- Purpose: lets both axles in a walking toy's foot roll forward only.
- Datum: the floor under the ankle; y to the rear.
- Ratchet wheels: two, 4 mm wide, centres 5.5 up at y = -26 and 31. 18 teeth, 4 mm tip radius, 3.4 mm root radius. Rolling forward, their tops move to the front.
- Seat: two posts, 8.3 up. One takes a 2.2 mm screw at y = -1.4; the other has a 2.2 mm pin at y = 6.8.
- The wheels are already in place, so the part must go on from above.
- It must click lightly in use: well under 0.5 N on a wheel.
- Locked, it holds 22 N at each wheel, when a child leans on the toy and drags it back.
- Dusty floors, many thousands of clicks. 200,000 a year.

Both wheels lock as their tops try to move to the rear. From a seat between them, that pushes on the front pawl and pulls on the rear one. So the front pawl is a strut, ending at y = -24.5, and the rear one reaches over its wheel and hooks down at y = 31.5. One piece does both jobs, moulded in POM for its spring and wear.

The pawls are stiff, 3.4 mm wide and about 1.6 mm thick, and each bends only at a neck 6 mm long, 2 mm wide and 0.8 mm thick. The front tip rests 0.25 mm below the tooth roots' height, so it always presses: about 0.04 N there and 0.13 N over a tooth's tip.

Locked, 22 N gives 14 MPa of direct stress in a neck. Buckling of the front one is the real limit, at an estimated 55 N, to be tested.

The rear arm steps up to pass over its wheel. The 6 mm pad has one hole for the screw and one for the pin.

CAD program (CadQuery, mm):

```python
"""Pawl leaf. Both pawls lie on top of their wheels: the front one is a strut, the rear one a hook."""

import cadquery as cq

DRAFT = 1
CLEAR_D = 2.5
AXLES = (-26, 31)
ROLLER_D = 11
PAWL_T, PAWL_W, PAWL_PAD, PAWL_PAD_W, PAWL_SCREW_Y, PAWL_PIN_Y, PAWL_PIN_D = 1.6, 3.4, (-5, 10), 6, -1.4, 6.8, 2.2
FLEX_T, FLEX_W, FLEX_L = 0.8, 2, 6  # each stiff pawl bends at a short neck, which buckles only past 50 N
PAWL_Z, PAWL_HOOK_Z, PAWL_ARCH_Z = 8.3, 8.65, 9.6  # undersides of pad and front pawl, of the rear hook and of its arm: unbent, the front tip lies 0.25 and the hook 0.2 below the tooth roots, the arm 0.1 above the teeth
PAWL_TIPS = AXLES[0] + 1.5, AXLES[1] + 0.5  # working faces


def pawl_underside():
    """Of the rear pawl, from its neck, over its wheel, to the root of its hook."""
    return [(PAWL_PAD[1] + FLEX_L, PAWL_Z), (PAWL_PAD[1] + FLEX_L + 3, PAWL_Z), (AXLES[1] - 2, PAWL_ARCH_Z), (PAWL_TIPS[1], PAWL_ARCH_Z)]


(front, rear), necks, top = PAWL_TIPS, (PAWL_PAD[0] - FLEX_L, PAWL_PAD[1] + FLEX_L), PAWL_Z + PAWL_T
strut = [(front, PAWL_Z), (necks[0], PAWL_Z), (necks[0], PAWL_Z + FLEX_T), (necks[0] - 0.8, top), (front + 0.9, top), (front, PAWL_Z + 0.2)]
hook = [*pawl_underside(), (rear + 0.02, PAWL_HOOK_Z), (rear + 0.4, PAWL_HOOK_Z + 0.08), (rear + 1.7, PAWL_ARCH_Z), (rear + 0.8, PAWL_ARCH_Z + PAWL_T - 0.05),
        (AXLES[1] - 2, PAWL_ARCH_Z + PAWL_T - 0.05), (necks[1] + 0.8, top - 0.3), (necks[1], PAWL_Z + FLEX_T)]

neck = (
    cq.Workplane("XY", origin=(0, sum(necks) / 2, PAWL_Z))
    .rect(FLEX_W, necks[1] - necks[0])
    .extrude(FLEX_T)
)
pad = (
    cq.Workplane("XY", origin=(0, sum(PAWL_PAD) / 2, PAWL_Z))
    .placeSketch(cq.Sketch().rect(PAWL_PAD_W, PAWL_PAD[1] - PAWL_PAD[0]).vertices().fillet(1))
    .extrude(PAWL_T, taper=DRAFT)
)
leaf = pad.union(neck)
for pawl in (strut, hook):
    leaf = leaf.union(cq.Workplane("YZ").polyline(pawl).close().extrude(PAWL_W / 2, both=True))
for d, y in ((CLEAR_D - 0.1, PAWL_SCREW_Y), (PAWL_PIN_D + 0.1, PAWL_PIN_Y)):
    leaf = leaf.cut(cq.Workplane("XY", origin=(0, y, 0)).circle(d / 2).extrude(ROLLER_D))

result = leaf
```
